Three 120 mm square fans, 25 mm thick and blowing upward, ride in a 1 U drawer that is pulled out for cleaning; its pan is needed 60 times a year. From the drawer's middle and the level of its slide screws, the slides' faces are 384.6 mm apart with M4 screws 90 mm to front and rear, the front plate lies 115 mm forward with M3 screws at ±182 mm, 8 mm up, and the 1 U space ends 21.8 mm above and below. The fans sit 124 mm apart with M4 screws on a 105 mm square, a 250 x 32 mm circuit board takes six M3 screws in two rows 22 mm apart at 118 mm pitch, two lamps reach back through the front between 28 mm left and 6 mm right of the middle, one cable leaves at the rear, 165 mm right of the middle and level with the slide screws, and fingers must not reach the blades from below, where these turn 2.4 mm inside the fans' lower faces.

The pan carries under 1 kg, so 1.2 mm steel is enough if its edges are folded. Four flanges 29 mm high stiffen it; the side ones take the slides and the front one the plate.

The floor lies 13 mm below the slide screws. A fan's top is then 26.2 mm above the floor's underside, which leaves room in the unit for a guard and screw heads.

The floor itself is the lower finger guard. Under each fan the laser cuts six ring slots 4 mm wide, crossed by 4 mm spokes. They open about 55 cm², against about 90 cm² between the fan's hub and rim, and save three bought guards. Four slots 7.5 mm wide would open about 67 cm², but let a fingertip reach the blades, which turn 3.6 mm above the floor's underside: ISO 13857 asks for 20 mm behind a slot 6 to 8 mm wide. Behind one of up to 4 mm, 2 mm is enough.

The board lies behind the fans, along the rear wall, where a 14 mm hole takes the cable's grip. A notch 40 mm wide through the front flange lets the lamps in. Fan and front screws go into clinch nuts, the board's into pressed-in standoffs.

CAD program (CadQuery, mm):

```python
"""Fan tray. The drawer's pan, drawn upside down: y toward its front, z down from the floor's underside, which lies 13 below the slide screws.
Under each fan the floor is cut as a guard."""

import cadquery as cq

CLEAR = {2.9: 3.2, 3: 3.4, 4: 4.5, 5: 5.5, 6: 6.6, 10: 11, 12: 13.5}
CLINCH = {3: (4.2, 6.3, 1.5), 4: (5.4, 7.9, 2), 5: (6.4, 8.7, 2), 6: (8.7, 11, 4)}  # shank, body, height
THIN_T = 1.2
FAN_HOUSING_X = 205
SLIDE_T = 12.7
SLIDE_SCREWS = 90
DRAWER_W, DRAWER_L, DRAWER_H, DRAWER_FLOOR = 2 * (FAN_HOUSING_X - SLIDE_T), 230, 29, -13
FAN = 120
FAN_HOLES = 105
FAN_X = (-124, 0, 124)
GRILLE_RADII, GRILLE_SLOT, GRILLE_SPOKE = (57, 50.5, 44, 37.5, 31, 24.5), 4, 4  # wider slots would let a fingertip reach the blades
FAN_BOARD_AT = (-15, 92)
FAN_GROMMET_X = 165
GROMMET_D = 14
FAN_POSTS = [(x, y) for x in (-118, 0, 118) for y in (-11, 11)]
DRAWER_SCREWS = [(-182, 8), (182, 8)]
FAN_LAMPS_AT = [(-23.5, -1), (1.5, -1)]
LAMP_NOTCH = (40, 5)  # through the pan's front flange and into its floor


def channel(w, depth, length, t):
    """A channel along y with its back on z = 0 and its flanges toward -z; each bend has an inside radius of t."""

    def block(width, top, r):
        return (
            cq.Workplane("XY", origin=(0, 0, -depth))
            .box(width, length, depth + top, centered=(True, True, False))
            .edges("|Y and >Z")
            .fillet(r)
        )

    return block(w, 0, 2 * t).cut(block(w - 2 * t, -t, t))


def tray(w, h, t, sides, ends):
    """A sheet with its outer face on z = 0 and four flanges toward -z, relieved at the corners."""
    relief = 2.5 * t
    across = channel(h, ends, w - 2 * relief, t).rotate((0, 0, 0), (0, 0, 1), 90)
    return channel(w, sides, h - 2 * relief, t).union(across)


def pins(points, d, plane="XY", offset=0, depth=1000):
    """Cutters for round holes, so deep to both sides of the plane."""
    return (
        cq.Workplane(plane)
        .workplane(offset=offset)
        .pushPoints(points)
        .circle(d / 2)
        .extrude(depth, both=True)
    )


def corners(w, h, x=0, y=0):
    return [(x + i * w / 2, y + j * h / 2) for i in (-1, 1) for j in (-1, 1)]


pan = tray(DRAWER_W, DRAWER_L, THIN_T, DRAWER_H, DRAWER_H)

grille = cq.Workplane("XY")
for r in GRILLE_RADII:
    grille = grille.union(cq.Workplane("XY").circle(r).circle(r - GRILLE_SLOT).extrude(-THIN_T))
for angle in (45, -45):
    spoke = cq.Workplane("XY").box(FAN, GRILLE_SPOKE, 4 * THIN_T)
    grille = grille.cut(spoke.rotate((0, 0, 0), (0, 0, 1), angle))
for x in FAN_X:
    pan = pan.cut(grille.translate((x, 0, 0)))

notch = (
    cq.Workplane("XY")
    .center(sum(x for x, _ in FAN_LAMPS_AT) / 2, (DRAWER_L - LAMP_NOTCH[1]) / 2)
    .rect(*LAMP_NOTCH)
    .extrude(1000, both=True)
)

result = (
    pan.cut(pins([p for x in FAN_X for p in corners(FAN_HOLES, FAN_HOLES, x)], CLINCH[4][0]))
    .cut(pins([(FAN_BOARD_AT[0] + x, y - FAN_BOARD_AT[1]) for x, y in FAN_POSTS], CLINCH[3][0]))
    .cut(pins([(s * SLIDE_SCREWS, DRAWER_FLOOR) for s in (-1, 1)], CLEAR[4], "YZ"))
    .cut(pins([(x, DRAWER_FLOOR - y) for x, y in DRAWER_SCREWS], CLINCH[3][0], "XZ", -DRAWER_L / 2, THIN_T))
    .cut(pins([(FAN_GROMMET_X, DRAWER_FLOOR)], GROMMET_D, "XZ", DRAWER_L / 2, THIN_T))
    .cut(notch)
)
```
